You are designing the lower half of a camera housing that sits on a robot's band shooter and also carries the firing gear above it. z = 0 is the face that clips to the cube below, x forward.

Below, a 21 mm cube centred at x = 0 offers a slot for the kit's tab (14.4 mm square, 2.5 high, neck 11.6, 5.6 mm button). From x = 10.7 forward a barrel rises to z = 0.9. Above, a hood joins at z = 17.5: 32 mm wide, x = -22 to 23. Its tongue hangs down in front to z = 11.5, 15 mm wide at the seam and 8 at the tip. It has bosses for two 2.2 x 9.5 mm tapping screws at (-14.5, ±9.5).

The camera board, 26 mm wide and 1.6 thick, stands upright with its rear face at x = 9 and its foot at z = 5. Its lens reaches forward to x = 22.1, into a hole in the hood's front wall. A flat cable, 6.6 x 1.1 mm, leaves at the rear and gets tugged. The firing gear tips the housing forward with 0.55 N m. We build 2,000 a year.

The barrel's top at 0.9 mm sets the underside: the tub starts at z = 2, which clears it by 1.1 mm. Only a foot some 19 mm square comes down to z = 0, and the tab is under it. The tipping load bears there on a flat seat 16 mm square.

I mould it in ABS with 1.8 mm walls; two slides form the tab's undercuts. A pocket in the foot alone, down to z = 2, would leave 4.5 mm at the tab, 2.5 times the wall, which would sink and could spoil the tab's close fit. So the pocket goes on down, 8 mm square, to z = -0.7; that leaves 1.8 mm at the neck and under the pocket, and 2.3 mm at the button. In the foot it is 16.4 mm square at its top: at the tab's width, 14.4 mm, it would leave a rim over 3 mm thick round it. Two towers, 7.6 mm across, take the screws from below. Their wells end at z = 15.2, which leaves 2.3 mm of plastic under the hood and 7.2 mm of thread in it. They stand at the rear, where a forward tip tries to open the seam.

The board goes into the hood first, because its lens stands 1 mm deep in the hood's front wall. Then the base slides up over the board's foot with two grooved guides, and the board needs no screws. The rear notch is only 1 mm deep for a 1.1 mm cable, so the hood pinches the cable, but only by 0.1 mm, which the scatter of cable and moulding can use up: with the pinch alone, a tug could reach the plug. So a cable tie, 2.5 mm wide, is pulled tight round the cable just inside the rear wall before the base goes on, with some slack between it and the plug; it can't pass the notch, and the wall takes the tug. The front rim is notched for the hood's tongue, and a shallow groove runs round the seam.

The model, in build123d:

```python
"""Camera base. Lower half of the camera: a tab beneath, guides for the board, and a notch at the rear for the cable."""

import math
from build123d import *

DRAFT = 0.6
GAP = 0.2  # between the faces of two clipped pieces; their seats close it
TAB, TAB_NECK, TAB_HIGH, TAB_LAND, TAB_BEVEL = 14.4, 11.6, 2.5, 0.9, 0.25
FLANK_ANGLE = 20  # from the face: so flat that a load doesn't wedge the slot's lips apart
FLANK_PLAY = 0.05
SEAT = 16
CRUSH_TIGHT, CRUSH_TIP = 0.05, (0.1, 1)  # into the slot's flank; across and along the crest
BUTTON_D = 5.6
BUTTON_TOP_D = 5.1
BUTTON_HIGH = 0.5
CUBE = 21
CAMERA_REAR = -22
CAMERA_FRONT = 23
CAMERA_WIDE = 32
CAMERA_UNDER = 2
CAMERA_SEAM = 17.5
CAMERA_WALL = 1.8
CHIN_WIDE = 15
CHIN_TIP = 8
CHIN_DEEP = 6
CAMERA_SCREWS = [(-14.5, -9.5), (-14.5, 9.5)]
CAMERA_BOARD_X, CAMERA_BOARD_WIDE, CAMERA_BOARD_FOOT = 9, 26, 5
CAMERA_HEAD_Z = 15.2
SEAM_GROOVE = 1.4
RIBBON_CORES = 6
RIBBON_D = 1.1
PCB = 1.6


def lean(height, angle=DRAFT):
    """How far a drafted wall leans over that height."""
    return height * math.tan(math.radians(angle))


def flank(x):
    """The height of the tab's flank at x from its middle."""
    return TAB_HIGH - TAB_LAND - lean(TAB / 2 - x, FLANK_ANGLE)


def dovetail(play=0.0, lift=0.0, sink=0.0, root=0.6):
    """The clip's section: a neck that flares to a bevelled head. A slot has play at its sides and floor and lift under the head, and its floor may be sunk."""
    neck, head, top = TAB_NECK / 2 + play, TAB / 2 + play, TAB_HIGH + play + sink
    half = [(neck, -root), (neck, flank(neck) - lift), (head, flank(head) - lift), (head, top - TAB_BEVEL), (head - TAB_BEVEL, top)]
    return [*half, *[(-x, z) for x, z in half[::-1]]]


def seat(x=(-SEAT / 2, SEAT / 2), y=(-SEAT / 2, SEAT / 2)):
    """What a clip's face at z = 0 bears on."""
    return Solid.make_box(x[1] - x[0], y[1] - y[0], 0.4 + GAP / 2, Plane((x[0], y[0], -0.4)))


def button():
    slope = (BUTTON_D - BUTTON_TOP_D) / 2 / BUTTON_HIGH
    return Solid.make_cone(BUTTON_D / 2 + 0.2 * slope, BUTTON_TOP_D / 2, BUTTON_HIGH + 0.2, Plane.XY.offset(TAB_HIGH - 0.2))


def crush_ribs(turns=(0, 180)):
    """A short rib in the middle of each flank, ramped both ways."""
    middle, high = (TAB + TAB_NECK) / 4, FLANK_PLAY + CRUSH_TIGHT
    root = Wire.make_rect(CRUSH_TIP[0] + 4 * high, CRUSH_TIP[1] + 16 * high, Plane.XY.offset(high))
    rib = Solid.make_loft([root, Wire.make_rect(*CRUSH_TIP, Plane.XY.offset(-high))])
    return [rib.moved(Rot(0, 0, turn) * Pos(middle, 0, flank(middle)) * Rot(0, -FLANK_ANGLE, 0)) for turn in turns]


def tab():
    """The male clip on z = 0; its round corners lead it in, either way round."""
    with BuildPart() as clip:
        for plane, mode in ((Plane.XZ, Mode.ADD), (Plane.YZ, Mode.INTERSECT)):
            with BuildSketch(plane):
                Polygon(*dovetail(), align=None)
            extrude(amount=TAB, both=True, mode=mode)
        with BuildSketch():
            RectangleRounded(TAB + 0.1, TAB + 0.1, 1.2)
        extrude(amount=TAB_HIGH + 1, both=True, mode=Mode.INTERSECT)
        add([button(), *crush_ribs(range(0, 360, 90)), seat()])
    return clip.part


def facing(origin, out, along):
    """The place of a clip on a face: out of the face, and along its slot or its pull."""
    return Plane(origin, x_dir=Vector(along).cross(Vector(out)), z_dir=out).location


def camera_prism(front_view, side_view, radius):
    """What two outlines have in common, with its edges at front and rear rounded."""
    with BuildPart() as prism:
        extrude(Plane.YZ * front_view, amount=CAMERA_WIDE, both=True)
        with BuildSketch(Plane.XZ):
            Polygon(*side_view, align=None)
        extrude(amount=CAMERA_WIDE, both=True, mode=Mode.INTERSECT)
        fillet(prism.edges().filter_by(lambda e: e.bounding_box().size.Z > 5 and e.bounding_box().size.X < 1), radius)
    return prism.part


def camera_tub(inset, floor, top):
    """The camera base's form, drawn in by inset; its lower side edges are bevelled."""
    half, draft = CAMERA_WIDE / 2 - inset, lean(top - floor)
    with BuildSketch() as front:
        side = [(half - 2.6, floor), (half - lean(top - floor - 2.4), floor + 2.4), (half, top)]
        Polygon(*side, *[(-y, z) for y, z in side[::-1]], align=None)
    rear, nose = CAMERA_REAR + inset, CAMERA_FRONT - inset
    return camera_prism(front.sketch, [(rear + draft, floor), (nose - draft, floor), (nose, top), (rear, top)], max(1.8 - inset, 0.5))


def chin(grow):
    """The hood's tongue in the camera's face, seen from the front."""
    with BuildSketch(Plane.YZ.offset(CAMERA_FRONT)) as tongue:
        low = CAMERA_SEAM - CHIN_DEEP - grow
        Polygon((-CHIN_TIP / 2 - grow / 2, low), (CHIN_TIP / 2 + grow / 2, low), (CHIN_WIDE / 2 + grow, CAMERA_SEAM), (-CHIN_WIDE / 2 - grow, CAMERA_SEAM), align=None)
    return tongue.sketch


def camera_base_room():
    with BuildPart() as room:
        add(camera_tub(CAMERA_WALL, CAMERA_UNDER + CAMERA_WALL, CAMERA_SEAM))
        with BuildSketch(Plane.XY.offset(CAMERA_UNDER + CAMERA_WALL)):
            RectangleRounded(CUBE - 1 - 2 * CAMERA_WALL, CUBE - 1 - 2 * CAMERA_WALL, 1)
        extrude(amount=-CAMERA_WALL, taper=10)
        with BuildSketch(Plane.XY.offset(CAMERA_UNDER)):  # the pocket goes on down and cores the tab
            RectangleRounded(TAB_NECK - 2 * CAMERA_WALL, TAB_NECK - 2 * CAMERA_WALL, 1)
        extrude(amount=CAMERA_WALL - TAB_HIGH - CAMERA_UNDER, taper=DRAFT)
    return room.part


def camera_notches():
    """In the base's rim: in front for the hood's chin, with the seam's groove round it; behind for the cable, which the hood pinches there; a cable tie inside the wall takes a tug."""
    with BuildPart() as notches:
        extrude(chin(0.15), amount=-CAMERA_WALL - 0.5)
        extrude(chin(SEAM_GROOVE), amount=-0.6)
        with BuildSketch(Plane.YZ.offset(CAMERA_REAR)):
            with Locations((0, CAMERA_SEAM)):
                Trapezoid(RIBBON_CORES * RIBBON_D + 1.2, RIBBON_D - 0.1, 80, rotation=180, align=(Align.CENTER, Align.MIN))
        extrude(amount=CAMERA_WALL + 0.5)
    return notches.part


def camera_wells():
    with BuildPart() as wells:
        with BuildSketch():
            with Locations(*CAMERA_SCREWS):
                Circle(2.5)
        extrude(amount=CAMERA_HEAD_Z, taper=DRAFT)
    return wells.part


with BuildPart() as base:
    add([camera_tub(0, CAMERA_UNDER, CAMERA_SEAM - SEAM_GROOVE), camera_tub(0.6, CAMERA_UNDER + 1, CAMERA_SEAM)])
    with BuildSketch(Plane.XY.offset(CAMERA_UNDER)):
        RectangleRounded(CUBE - 1, CUBE - 1, 2)
    extrude(amount=-CAMERA_UNDER, taper=10)
    add(tab().moved(facing((0, 0, 0), (0, 0, -1), (0, 1, 0))))
    add(camera_base_room(), mode=Mode.SUBTRACT)
    add(camera_notches(), mode=Mode.SUBTRACT)
    with BuildSketch(Plane.XY.offset(CAMERA_UNDER + CAMERA_WALL)):  # screw towers
        with Locations(*CAMERA_SCREWS):
            Circle(3.8)
    extrude(amount=CAMERA_SEAM - CAMERA_UNDER - CAMERA_WALL, taper=DRAFT)
    add(camera_wells(), mode=Mode.SUBTRACT)
    with Locations(*[(x, y, CAMERA_SEAM) for x, y in CAMERA_SCREWS]):
        Hole(1.2, CAMERA_SEAM - CAMERA_HEAD_Z)
    with BuildSketch(Plane.XY.offset(CAMERA_UNDER + CAMERA_WALL)):  # guides for the board
        with Locations((CAMERA_BOARD_X + PCB / 2, 0)), GridLocations(0, CAMERA_BOARD_WIDE + 0.4, 1, 2):
            Rectangle(PCB + 3, 3)
    extrude(amount=10, taper=DRAFT)
    with BuildSketch(Plane.XY.offset(CAMERA_BOARD_FOOT + 10)):
        with Locations((CAMERA_BOARD_X + PCB / 2, 0)):
            Rectangle(PCB + 0.35, CAMERA_BOARD_WIDE + 0.5)
    extrude(amount=-10, taper=DRAFT, mode=Mode.SUBTRACT)

result = base.part
```
